Our robot vacuum trails a wiping cloth that the buyer takes off and washes. Take y as the distance behind the robot's centre and x to either side, in mm.

Two hook patches, 25 x 25, sit under the base at x ±50, y 11.7. They slope 3°, lower toward the rear. The matching loop patches will be sewn to your part; closed on the hooks, their sewn faces are 3.9 above the floor at the middle. Two sprung shoes, each 28 wide and centred at x ±29, press down on it at y 44.5 with 0.25 N in all, so that it touches the floor there.

Ahead, a rubber lip works back to y -15. Behind, wheel openings begin at y 54. Two side brushes sweep the floor as far back as y 0, out to x 125.

It should hold fine dust, dry or damp, and stand repeated washing. Each robot has one: 200,000 a year.

Wiping happens along one line, where the shoes press, so the cloth is a plain rectangle hung by its front half. It is 130 wide and 50 deep.

The width takes in both patches, which reach x 62.5, with 2.5 to spare on each side. The depth runs from just ahead of the patches to y 48. That puts the pressed line 3.5 from the rear edge, so the rear half trails flat. It stays 6 clear of the wheel openings.

With the 3° slope, the front edge hangs 50 x sin 3° = 2.6 above the floor. A brush tip that strays that far back passes under it.

The fabric is a non-woven microfibre, 2 thick. It does not fray, so the cloth is die cut in one stroke and needs no hem. The corners have a 5 mm radius, because square ones would curl and catch.

The model, in build123d:

```python
"""Mop cloth, drawn flat. The origin is the middle of its underside, at y 23 on the robot; +y is the rear."""

from build123d import *

DRAFT = 1.0
CLOTH = (130, 50, 2)


def outline(*points, plane=Plane.XY):
    """A polygon; a third number rounds that corner."""
    with BuildSketch() as sketch:
        Polygon(*[p[:2] for p in points], align=None)
        for x, y, radius in (p for p in points if len(p) == 3 and p[2] > 0):
            fillet(sketch.vertices().sort_by_distance((x, y, 0))[0], radius)
    face = sketch.sketch.face()
    return plane * (face if face.normal_at().Z > 0 else -face)


def pad(w, h, r=0, at=(0, 0)):
    """A rectangle with round corners."""
    return outline(*[(at[0] + i * w / 2, at[1] + j * h / 2, r) for i, j in ((1, 1), (-1, 1), (-1, -1), (1, -1))])


def prism(face, z0, z1, draft=DRAFT, mode=Mode.ADD):
    """The face at z0, narrowing toward z1."""
    face = Pos(0, 0, z0) * face.face()
    solid = extrude(face if face.normal_at().Z > 0 else -face, abs(z1 - z0), taper=draft, mode=Mode.PRIVATE)
    add(solid if z1 > z0 else solid.mirror(Plane.XY.offset(z0)), mode=mode)


def flat_pad(w, h, t, r):
    with BuildPart() as part:
        prism(pad(w, h, r), 0, t, 0)
    return part.part


result = flat_pad(*CLOTH, 5)
```
